Behind the sitter's knee, a steel plate in the leg rest ends in a bare strip between two padded blocks. That strip needs a soft facing. Take the knee hinge as zero height and the chair's middle as zero width.

- Steel plate: front face flat out to 167 mm from the middle, top edge at height +12 mm.
- Padded blocks: side faces at 44 and 190 mm from the middle.
- Below: a cloth pad whose upper edge lies at −6.5 mm and which stands 9.5 mm out of the plate.
- Air cells on the blocks begin 14 mm in front of the plate and must stay free.
- The calf rests here with up to 60 N, and rubs as the leg moves.
- One is needed on each side of the middle: 400 a year.

Rubbing skin and cloth call for a tough, soft face, so I choose leather, cut on a steel-rule die and glued to the plate. It is a plain strip of 144 × 18 mm with 3 mm corners.

It runs from 45 to 189 mm, which leaves 1 mm to each block, and from −6 mm up to the plate's edge at +12 mm, with half a millimetre to the pad below. The outer 22 mm overhang the plate's flat face and rely on the leather's own stiffness. At 5 mm thick it stays well behind the air cells at 14 mm. It does not wrap over the plate's top edge, so that edge must be smooth before coating.

The outline is symmetrical, so one die serves both sides. Spread over the strip, 60 N is only 0.02 MPa.

The part in FreeCAD (millimetres):

```python
"""Knee binding, lying flat: x is the height from the knee hinge, y the distance from the chair's middle, and z = 0 the steel plate's front face."""

import FreeCAD as App
import Part
from FreeCAD import Vector

TIER_SIDE_Y = (190, 276)
DIVIDER_HALF = 44
HAT_Z = (-306, 12)


def oblong(x0, x1, y0, y1, radius, thick):
    """A flat plate from z = 0 up, its four upright corners rounded."""
    plate = Part.makeBox(x1 - x0, y1 - y0, thick, Vector(x0, y0, 0))
    upright = [e for e in plate.Edges if e.BoundBox.ZLength > thick / 2]
    return plate.makeFillet(radius, upright)


thick = 5

result = oblong(-6, HAT_Z[1], DIVIDER_HALF + 1, TIER_SIDE_Y[0] - 1, 3, thick)
Part.show(result)
```
